Two controls on a machine's console, the emergency stop and the mains isolator, must sit back from the front so that a hip or a mould can't knock them. Please design the pocket that holds one of them; both sides use the same piece, so 120 a year.

Datum: the console's front face and underside, on the pocket's centre line.
- The front sheet is 2 mm thick, with an opening 109 mm wide and 103 mm high from the underside. The floor is 2 mm sheet. Both are welded steel.
- The control comes on a plate 100 x 92 x 1.5 mm with four M3 screws, 44 mm to each side, 13 and 91 mm up.
- It stands up to 32 mm ahead of the plate. Its contact block, 44 x 44 mm, reaches 52 mm behind, centred 50 mm up.
- The console is 240 mm deep.

The control needs 33.5 mm from the pocket's back to its front, plate included. I set the back 55 mm behind the console's face, so even the taller control stays 21.5 mm inside.

It is one blank of 2 mm DC01, cut by laser, with the two sides and the roof folded forward from the back. It welds into the console and is coated with it. There is no bottom: the console's floor closes the pocket. The roof is narrower than the back and the sides stop below it, so the folds don't collide at the corners.

Inside, the pocket is 109 mm wide and its roof is 103 mm above the underside, flush with the opening in the front.

A window of 70 x 66 mm in the back passes the 44 mm contact block with 11 mm or more to spare all round. Four 4.5 mm holes take M3 press nuts, because 2 mm of sheet is too thin for a lasting M3 thread.

The part in build123d (millimetres):

```python
"""Recess. y runs rearward from the front of the pocket's back, which is 55 behind the console's face; z runs up from the console's underside."""

from functools import cache
from build123d import *

UP = (0, 0, 1)
RIGHT = (1, 0, 0)
BACK = (0, 1, 0)
FRONT = (0, -1, 0)
SIDES = (-1, 1)
CUT = Mode.SUBTRACT
PRESS_NUT = {3: 4.5, 4: 5.5}
SHEET = 2
RECESS_W = 109
RECESS_H = 103
RECESS_D = 55
CONTROL_Z = 50
RECESS_SCREWS = [(x * 44, 0, z) for x in SIDES for z in (13, 91)]


def facing(points, way, places=(Pos(),)):
    """A location at each point of each place, with its z along way."""
    return [place * Plane(p, z_dir=way).location for place in places for p in points]


def holes(points, way, d, depth):
    """Round holes in the face that looks along way."""
    with Locations(*facing(points, way)):
        Cylinder(d / 2, depth, align=(Align.CENTER, Align.CENTER, Align.MAX), mode=CUT)


def outline(corners):
    """A sketch through corners (u, v) or (u, v, radius)."""
    with BuildSketch() as sketch:
        Polygon(*[c[:2] for c in corners], align=None)
        for u, v, radius in [c for c in corners if len(c) > 2]:
            fillet(sketch.vertices().sort_by_distance((u, v, 0))[0], radius)
    return sketch.sketch


def windows(middles, width, height, radius=0):
    """A sketch of rectangles, or of slots if the radius is half their smaller side."""
    with BuildSketch() as sketch:
        with Locations(*[m[:2] for m in middles]):
            if 2 * radius >= max(width, height):
                Circle(radius)
            elif 2 * radius >= min(width, height):
                SlotOverall(max(width, height), min(width, height), rotation=90 * (height > width))
            elif radius:
                RectangleRounded(width, height, radius)
            else:
                Rectangle(width, height)
    return sketch.sketch


def prism(along, sketch, start, end, mode=Mode.ADD):
    """Extrudes a sketch in (y, z) along "x", in (x, z) along "y", or in (x, y) along "z"."""
    plane, way = {"x": (Plane.YZ.offset(start), RIGHT), "y": (Plane.XZ.offset(-start), BACK), "z": (Plane.XY.offset(start), UP)}[along]
    extrude(plane.location * sketch, end - start, dir=way, mode=mode)


def folded(line, t, radius=None):
    """The section of a folded sheet: line is one face, and the metal lies on its left. The inside radius is one thickness."""
    radius = radius or t
    runs = [(Vector(b) - Vector(a)).normalized() for a, b in zip(line, line[1:])]
    face, back = [], []
    for p, a, b in zip(line, runs[:1] + runs, runs + runs[-1:]):
        q = Vector(p) + Vector(-a.Y - b.Y, a.X + b.X) * (t / (1 + a.dot(b)))
        turn = a.cross(b).Z
        radii = ((), ()) if abs(turn) < 1e-6 else ((radius + t,), (radius,)) if turn > 0 else ((radius,), (radius + t,))
        face.append((*p, *radii[0]))
        back.append((q.X, q.Y, *radii[1]))
    return outline(face + back[::-1])


def channel(u0, u1, v, legs, t):
    """The section of a channel with its back at v; legs is negative if they point down."""
    line = [(u0, v + legs), (u0, v), (u1, v), (u1, v + legs)]
    return folded(line if legs > 0 else line[::-1], t)


@cache
def make_recess():
    half = RECESS_W / 2 + SHEET
    with BuildPart() as box:
        prism("z", channel(-half, half, SHEET, -RECESS_D, SHEET), SHEET, RECESS_H - SHEET)
        prism("x", folded([(SHEET, SHEET), (SHEET, RECESS_H + SHEET), (SHEET - RECESS_D, RECESS_H + SHEET)], SHEET), 2 * SHEET - half, half - 2 * SHEET)
        prism("y", windows([(0, CONTROL_Z)], 70, 66, 5), 0, SHEET, CUT)
        holes(RECESS_SCREWS, FRONT, PRESS_NUT[3], SHEET)
    return box.part


result = make_recess()
```
